A servo motor's stator core is a stack 76.5 mm long, and this is its lamination. With 153 in each motor and 5,000 motors a year, we need 765,000.

- Rotor: eight poles, 82.8 mm over its bandage, with end rings of 83.1 mm that pass through the bore. The field in the gap is about 0.85 T and alternates at 200 Hz.
- Winding: 36 slots, each for 54 wires of 0.75 mm, laid in through the slot's mouth. The liner is 0.25 mm film. The wedge is a cap 1 mm thick just behind the mouth, with 0.25 mm legs inside the liner.
- Housing: aluminium, seat 140 H7, shrunk on at 160 °C. In service the housing is at 110 °C and the core at 117 °C, and the grip must still carry 42 Nm.
- A 4 mm pin reaches 2 mm inside the 140 mm circle and clocks the core, in line with a slot.

At 200 Hz solid iron would overheat, so the sheet is 0.5 mm M400-50A with bonding varnish, stamped in a progressive die. The centre that drops out leaves room for the rotor's own sheet.

The 84 mm bore leaves 0.6 mm to the bandage and 0.45 mm to the end rings.

The slots widen from 3.8 to 6.2 mm, so the teeth stay nearly parallel. At 3.9 mm, their narrowest, they carry 0.85 × 7.33 / 3.9 = 1.6 T. Each slot has about 77 mm² for 24 mm² of copper, with 2.5 mm corners at its end. The 2.2 mm mouth lets the wires in one by one. Behind the slots, 10 mm of iron closes the flux.

The outside is 140.22 mm, and its tolerance of +0.115/0 only adds. At least 0.18 mm of shrink is thus certain cold, and 0.048 mm hot. A notch 2.5 mm deep takes the pin.

The part in CadQuery (millimetres):

```python
"""Stator sheet."""

import cadquery as cq

SHEET_T = 0.5
STATOR_D = 140
STATOR_BORE = 84
SHRINK = 0.22
SLOTS, SLOT_MOUTH, SLOT_NECK_R, SLOT_ROOT_R, SLOT_ROOT_W, SLOT_END_R, SLOT_END_W = 36, 2.2, 43, 44, 3.8, 60, 6.2
SLOT_CORNER = 2.5
PIN_D = 4
PIN_IN = 2
STACKING_ANGLE = 50

SLOT = [
    (STATOR_BORE / 2 - 1, SLOT_MOUTH / 2),
    (SLOT_NECK_R, SLOT_MOUTH / 2),
    (SLOT_ROOT_R, SLOT_ROOT_W / 2),
    (SLOT_END_R, SLOT_END_W / 2),
    (SLOT_END_R, -SLOT_END_W / 2),
    (SLOT_ROOT_R, -SLOT_ROOT_W / 2),
    (SLOT_NECK_R, -SLOT_MOUTH / 2),
    (STATOR_BORE / 2 - 1, -SLOT_MOUTH / 2),
]

slot = (
    cq.Workplane("XY")
    .polyline(SLOT)
    .close()
    .extrude(SHEET_T)
    .edges("|Z and >X")
    .fillet(SLOT_CORNER)
)
slots = (
    cq.Workplane("XY")
    .polarArray(0, 0, 360, SLOTS)
    .eachpoint(lambda loc: slot.val().moved(loc))
)

stacking_notch = (
    cq.Workplane("XY")
    .box(PIN_IN + 0.4 + 2, PIN_D + 0.1, SHEET_T, centered=(False, True, False))
    .edges("|Z and <X")
    .fillet(0.3)
    .translate((STATOR_D / 2 - PIN_IN - 0.4, 0, 0))
    .rotate((0, 0, 0), (0, 0, 1), STACKING_ANGLE)
)

sheet = (
    cq.Workplane("XY")
    .circle((STATOR_D + SHRINK) / 2)
    .circle(STATOR_BORE / 2)
    .extrude(SHEET_T)
    .cut(slots)
    .cut(stacking_notch)
)

result = sheet
```
